- Sits between a suspension link's ball joint and the chassis plate of a small robot.
- Datum: the plate's inner face. The plate is 3 mm thick and has a reamed 5 mm hole.
- The ball's flat face, 5.2 mm across, lies 3 mm inside the datum.
- An M3 screw from outside passes through plate, part and ball into a tube beyond. Its head, 5.7 mm across, must clamp the plate.
- The ball joint's ring is 12 mm across and its face lies 0.75 mm behind the ball's face, with a recess of 9.2 mm in it. It tilts up to 10°.
- The link pushes and pulls with 200 N along the plate. The joint must not shift.
- Must stay on the plate when the screw is out.
- Yearly need: 8.

A plain washer would fill the 3 mm gap, but the link's 200 N would then shift the screw in its hole. So the piece gets a spigot of 5.02 mm that is pressed into the plate's 5 mm hole. Less its end chamfer of 0.4 mm, it carries the load at 200 / (5.02 x 2.3) = 17 MPa, and it stays in place when the screw is out.

The spigot is 2.7 mm long, 0.3 mm short of the plate's outer face. The screw's head therefore bears on the plate through its washer and pulls it against the shoulder, and does not push the spacer out.

The shoulder is 7 mm across. That covers the ball's face and stays clear of the ring when the joint tilts; at 10 mm the ring would touch it before the full 10°. The bore is 3.1 mm, close on the screw. It is a simple turned piece, and 6061-T6 bar is strong enough.

The shoulder needs this width to grip the plate. A screw tightened to 1 N m pulls with about 1 / (0.2 x 0.003) = 1670 N. Inside its chamfer the shoulder is flat to 6.2 mm, which leaves 10.4 mm2 round the spigot and brings 160 MPa; 6061-T6 yields at 276 MPa. A shoulder of 6.2 mm would be flat only to 5.6 mm, and would press with 340 MPa on a rim of 0.3 mm. The screw's head laps the hole by only 0.35 mm, so an M3 washer of 7 mm goes under it and laps the hole by 1 mm.

CAD program (FreeCAD, mm):

```python
"""Link spacer; z runs outward from the ball's face, and the plate's inner face lies at z = 3."""

import FreeCAD as App
import Part
from FreeCAD import Vector

EDGE = 0.4  # lead-in chamfer of turned pieces
LOWER_EYE = Vector(44, 29, -4)
FRAME_IN, FRAME_T = 50, 3
LOWER_PIVOT = Vector(LOWER_EYE.x, -32, 78)
EYE_HALF = 3


def stepped(start, steps, sign):
    """(r, z) along steps of (diameter, end), with shoulders and mouths chamfered; sign is 1 outside, -1 inside."""
    points, radii = [], [d / 2 for d, _ in steps]
    for k, (d, end) in enumerate(steps):
        r = d / 2
        rises = [(r - radii[j]) * (sign > 0) if 0 <= j < len(steps) else 1 for j in (k - 1, k + 1)]
        a, b = (min(EDGE, rise / 2, (end - start) / 4) if r and rise > 0 else 0 for rise in rises)
        points += [(r - sign * a, start), (r, start + a)] if a else [(r, start)]
        points += [(r, end - b), (r - sign * b, end)] if b else [(r, end)]
        start = end
    return points


def revolved(points):
    half = Part.Face(Part.makePolygon([Vector(r, 0, z) for r, z in points + points[:1]]))
    return half.revolve(Vector(0, 0, 0), Vector(0, 0, 1), 360)


def turned(start, outside, inside=None):
    """A turned body along z from start; outside and inside are steps of (diameter, end)."""
    return revolved(stepped(start, outside, 1) + stepped(start, inside or [(0, outside[-1][1])], -1)[::-1])


SPACER_L = FRAME_IN - LOWER_PIVOT.x - EYE_HALF
SPACER_SEAT = 5  # reamed in the frame plate
LINK_SPACER = (0, [(7, SPACER_L), (SPACER_SEAT + 0.02, SPACER_L + FRAME_T - 0.3)], [(3.1, SPACER_L + FRAME_T - 0.3)])  # an M3 washer of 7 goes under the screw's head

spacer = turned(*LINK_SPACER)

result = spacer
Part.show(result)
```
